In a three-jaw air gripper this part is pulled back by a piston and moves three jaws inward; pushed forward, it opens them. Depths are from the gripper's face, jaws open.

- Jaws at 0, 120 and 240°. Each has a slanted T-slot whose outer face starts at 15 mm radius, depth 2.3, and runs outward to the rear at 33° to the axis. The slot is 3.5 thick and 12.4 wide, with a 5.6 wide throat toward the axis through lips 4.5 thick. The jaw ends at depth 20.
- Stroke 14.6 mm. A cover lies at depth 2 and a guide bush at 28.5. Between them are a 24 mm bore on the axis and, toward each jaw, a channel 12 wide, out to 29 mm radius.
- The bush has a 16 mm bore and a rod seal.
- The piston's 16 mm socket ends at depth 41, with an M6 bolt from behind.
- Pull: 1,458 N, at 6 bar 1,750 N.
- Grease, some grit. 50 a year.

Sliding under load on short faces calls for a hard skin on a tough core, so I use 16MnCr5: turned, milled, case hardened and ground.

Stem and star are one piece. The star's height follows from the room: from depth 2.3, clear of the cover, 11 mm brings it to 27.9 at full stroke, 0.6 short of the bush.

Each arm is 11.6 wide and ends in a slanted T-head, 3.42 thick, on a 5 mm web. The outer face opens the jaw and the two inner faces close it. At the closed end only about 3.6 mm of length still overlaps the lips, 2 × 3 mm wide. At 5 bar each head presses with some 635 N, so 635 / 21.6 = 29 MPa, easy for hardened steel.

Bevels at the heads' rear edges help them into the slots. The stem is 15.94 mm, for the bush and seal, with a lead-in at its end. Fillets of 10 mm join the arms.

The part in build123d (millimetres):

```python
"""Wedge."""

import math
from build123d import *

EDGE = 0.5  # lead-in of bores, spigots and shaft ends
BREAK = 0.3  # broken edge at holes and on small pieces
DRILL_POINT = 140
RUN_OUT = 3  # pitches of tap drill under a blind thread
G18 = 9.728  # G1/8 pipe thread, ISO 228
THREADS = {3: (0.5, 2.5), 4: (0.7, 3.3), 5: (0.8, 4.2), 6: (1, 5), 8: (1.25, 6.8), 10: (1.5, 8.5), G18: (0.907, 8.8)}  # pitch, tap drill
JAW_ANGLES = (0, 120, 240)
FOOT_WIDTH, SLOT_DEPTH = 24, 20
BORE_ROOF = 34
JAW_LOW = 2.3
WEDGE_ANGLE = 33  # to the axis
HOOK_R = 15  # where the pushing face meets the jaw's low top
HOOK_THICK = 3.5
HOOK_PLAY = 0.04
ARM_WIDTH, ARM_R, ARM_FILLET, ARM_WEB, ARM_GROOVE = 11.6, 21.5, 10, 5, 5
WEDGE_TOP, WEDGE_HEIGHT = 2.3, 11
STEM_D, STEM_PLAY, STEM_THREAD_DEPTH, STEM_LEAD = 16, 0.06, 10, 1.3
PISTON_CUP = 4.8
PISTON_SOCKET = 2.2
SLOPE = math.radians(WEDGE_ANGLE)
HOOK_PLANE = Plane((HOOK_R, 0, -JAW_LOW), x_dir=(math.cos(SLOPE), 0, math.sin(SLOPE)), z_dir=(math.sin(SLOPE), 0, -math.cos(SLOPE)))


def chamfered(corners):
    """The points of a closed outline; a corner given as (a, b, c) is chamfered by c."""
    points = []
    for before, corner, after in zip(corners[-1:] + corners[:-1], corners, corners[1:] + corners[:1]):
        here = Vector(corner[:2])
        if len(corner) == 2:
            points.append(here)
        else:
            points += [here + (Vector(other[:2]) - here).normalized() * corner[2] for other in (before, after)]
    return [(p.X, p.Y) for p in points]


def outline(corners, plane=Plane.XZ):
    """A sketch of straight edges; on the default plane its corners are (radius, z)."""
    with BuildSketch(plane) as sketch:
        with BuildLine():
            Polyline(*chamfered(corners), close=True)
        make_face()
    return sketch.sketch


def point_length(d):
    return d / 2 / math.tan(math.radians(DRILL_POINT / 2))


def pilot_depth(size, depth):
    return depth + RUN_OUT * THREADS[size][0]


def drilled(d, depth, lead=0):
    """A drilled hole down -z, with the drill's point."""
    mouth = [(d / 2 + lead, 0), (d / 2, -lead)] if lead else [(d / 2, 0)]
    with BuildPart() as hole:
        revolve(outline([(0, 0), *mouth, (d / 2, -depth), (0, -depth - point_length(d))]), Axis.Z)
    return hole.part


def tapped(size, depth):
    """A blind tapped hole down -z: lead-in, thread and the tap drill's run-out."""
    with BuildPart() as hole:
        add(drilled(THREADS[size][1], pilot_depth(size, depth)))
        revolve(outline([(0, 0), (size / 2 + BREAK, 0), (size / 2, -BREAK), (size / 2, -depth), (0, -depth)]), Axis.Z)
    return hole.part


WEDGE_BACK, STEM_END, STEM_R = WEDGE_TOP + WEDGE_HEIGHT, BORE_ROOF + PISTON_CUP + PISTON_SOCKET, (STEM_D - STEM_PLAY) / 2
STEM_SECTION = [(0, -WEDGE_BACK), (STEM_R, -WEDGE_BACK), (STEM_R, STEM_LEAD - STEM_END), (STEM_R - EDGE, -STEM_END), (0, -STEM_END)]
GROOVE_REACH = 16  # of the grooves behind each T-head, sideways from the web


def wedge_star():
    with BuildSketch() as star:
        with PolarLocations(ARM_R / 2, len(JAW_ANGLES)):
            Rectangle(ARM_R, ARM_WIDTH)
        fillet(star.vertices().sort_by_distance((0, 0, 0))[:len(JAW_ANGLES)], ARM_FILLET)
    return star.sketch


with BuildPart() as wedge:
    extrude(Pos(0, 0, -WEDGE_BACK) * wedge_star(), amount=WEDGE_HEIGHT)
    # Each arm ends in a slanted T-head: its outer face opens the jaw, its two inner faces close it
    for angle in JAW_ANGLES:
        with BuildSketch(Plane(Rot(0, 0, angle) * HOOK_PLANE.location)):
            with Locations((-HOOK_PLAY, 0)):
                Rectangle(ARM_R, FOOT_WIDTH, align=(Align.MIN, Align.CENTER))
            with Locations(*[(HOOK_PLAY - HOOK_THICK, side * (ARM_WEB + GROOVE_REACH) / 2) for side in (-1, 1)]):
                Rectangle(ARM_GROOVE, GROOVE_REACH, align=(Align.MAX, Align.CENTER))
        extrude(amount=2 * SLOT_DEPTH, both=True, mode=Mode.SUBTRACT)
        # Lead-in at both rear edges of the head
        with BuildSketch(Plane(Rot(0, 0, angle) * Plane.YZ.offset(HOOK_R).location)):
            with Locations(*[(side * ARM_WIDTH / 2, -WEDGE_BACK) for side in (-1, 1)]):
                RegularPolygon(EDGE, 4)
        extrude(amount=ARM_R - HOOK_R, mode=Mode.SUBTRACT)
    revolve(outline(STEM_SECTION), Axis.Z)
    with Locations(Pos(0, 0, -STEM_END) * Rot(180, 0, 0)):
        add(tapped(6, STEM_THREAD_DEPTH), mode=Mode.SUBTRACT)

result = wedge.part
```
